For the right hand of a small boxing robot: the palm, thumb and fingers, fixed in a closed fist. The back of the hand is a separate piece.

Coordinates start at the elbow axis: x toward the fist, y to the robot's rear, z toward its body, with the arm hanging.
- The back piece offers an end face at x 34.5 and a flat at z -3.8 that runs to x 58.5. In the flat is a slot, x 36.5 to 56.6, 10.2 mm wide and 2.8 deep.
- Two 2 mm tapping screws come through the end face at y ±3.5, z -1.7, and reach 4.2 mm in.
- The stick of a 20 g prop, 6 mm thick, must pass through the fist along y.
- The thumb belongs on the front side.
- A child may pull the fist with 20 N.

30,000 a year; it shows, and children handle it.

One ABS moulding does the whole job, since nothing in the fist moves. The palm is a block 14 mm wide and 4.2 mm thick against the end face, with two pilots 6 mm deep, longer than the screws reach.

The fingers are one curled band, 20 mm wide and about 4 mm thick at the knuckles. Three V-grooves, 0.8 mm deep, divide it into four fingers, which keeps it stronger than separate ones. Between the thumb and the inside of the curl at least 6.6 mm stays open, so the 6 mm stick goes through. It passes loosely, so a prop needs its own means of staying put.

A rib 14 × 10 mm, standing 1.8 mm into the back piece's slot, joins palm to fingers and takes sideways pulls, leaving the screws to hold the piece on. The thumb covers the front half only, which makes this piece right-handed.

The part in build123d (millimetres):

```python
"""Right fingers."""

import math
from functools import cache
from build123d import *

DRAFT = 0.6
PILOT = 1.6
CUFF_END = 34.5
HAND_Z = (-10, -3.8)
FINGERS = [(58.3, -3.8), (58.3, 7.2), (49.5, 11), (44.8, 7.8), (46.8, 4.8), (49.9, 6.8), (54.2, 4.8), (54.2, -3.8)]
THUMB = [(40, -1), (45, -3.8), (47.6, 4.6), (44.6, 7.6), (42, 4.5)]
FIST_HALF, PALM_END, PALM_HALF, PALM_T = 10, 45, 7, 4.2
SPINE, PALM_SCREWS = (42.5, 56.5, 5, 1.8), (-3.5, 3.5)


def plate(x0, x1, y0, y1, r=0):
    with BuildSketch() as sketch:
        with Locations(((x0 + x1) / 2, (y0 + y1) / 2)):
            RectangleRounded(abs(x1 - x0), abs(y1 - y0), r) if r else Rectangle(abs(x1 - x0), abs(y1 - y0))
    return sketch.sketch


def discs(d, spots=((0, 0),)):
    with BuildSketch() as sketch:
        with Locations(*spots):
            Circle(d / 2)
    return sketch.sketch


def outline(points, r=0):
    """A polygon; r is one corner radius, or one for each corner."""
    radii = list(r) if isinstance(r, (list, tuple)) else [r] * len(points)
    corners = list(zip(points, radii))
    if sum(a[0] * b[1] - a[1] * b[0] for a, b in zip(points, [*points[1:], points[0]])) < 0:
        corners.reverse()
    with BuildSketch() as sketch:
        Polygon(*[point for point, _ in corners], align=None)
        for point, radius in corners:
            if radius:
                fillet(sketch.vertices().sort_by_distance((*point, 0))[0], radius)
    return sketch.sketch


def pad(sketch, start, end, draft=0, on=Plane.XY, mode=Mode.ADD):
    """Extrudes a sketch from one level of a plane to another, narrowing by the draft."""
    extrude(on.offset(start) * sketch, amount=abs(end - start), dir=on.z_dir * math.copysign(1, end - start), taper=draft, mode=mode)


def pocket(sketch, start, end, draft=0, on=Plane.XY):
    pad(sketch, start, end, draft, on, Mode.SUBTRACT)


def pilots(spots, start, end, on=Plane.XY):
    """Cored holes for 2 mm tapping screws."""
    pocket(discs(PILOT, spots), start, end, DRAFT, on)


FRONT = Plane.XZ  # sketches in x and z; levels count forward
SIDE = Plane.YZ  # sketches in y and z; levels are x


@cache
def make_fingers():
    """The left palm, thumb and four curled fingers."""
    x0, x1, half, deep = SPINE
    back = HAND_Z[1]
    with BuildPart() as hand:
        palm = outline([(CUFF_END - 1, back), (PALM_END, back), (PALM_END, back + PALM_T), (CUFF_END - 1, back + PALM_T)], [0, 0, 1.5, 0])
        for s in (1, -1):
            pad(outline(FINGERS, [0, 1.5, 1.5, 1, 1, 1, 1, 0]), 0, s * FIST_HALF, DRAFT, FRONT)
            pad(palm, 0, s * PALM_HALF, DRAFT, FRONT)
            pad(plate(x0, x1, back - deep, back + 0.2), 0, s * half, DRAFT, FRONT)
        pad(outline(THUMB, 1), 0, -PALM_HALF - 1, DRAFT, FRONT)
        pocket(plate(0, CUFF_END, 2 * back, -2 * back), -FIST_HALF, FIST_HALF, on=FRONT)
        for (ax, az), (bx, bz) in zip(FINGERS[:2], FINGERS[1:3]):
            along = Vector(bx - ax, 0, bz - az)
            face = Plane((ax, 0, az), (0, 1, 0), along)
            for y in (-FIST_HALF / 2, 0, FIST_HALF / 2):
                pocket(outline([(y - 1.3, -0.3), (y + 1.3, -0.3), (y, 0.8)]), -0.5 * (az > back), along.length + (0.5 if az == back else -0.8), on=face)
        pilots([(y, back + PALM_T / 2) for y in PALM_SCREWS], CUFF_END, CUFF_END + 6, SIDE)
    return hand.part


@cache
def make_right_fingers():
    with BuildPart() as hand:
        add(make_fingers())
        mirror(about=Plane.XZ, mode=Mode.REPLACE)
    return hand.part


result = make_right_fingers()
```
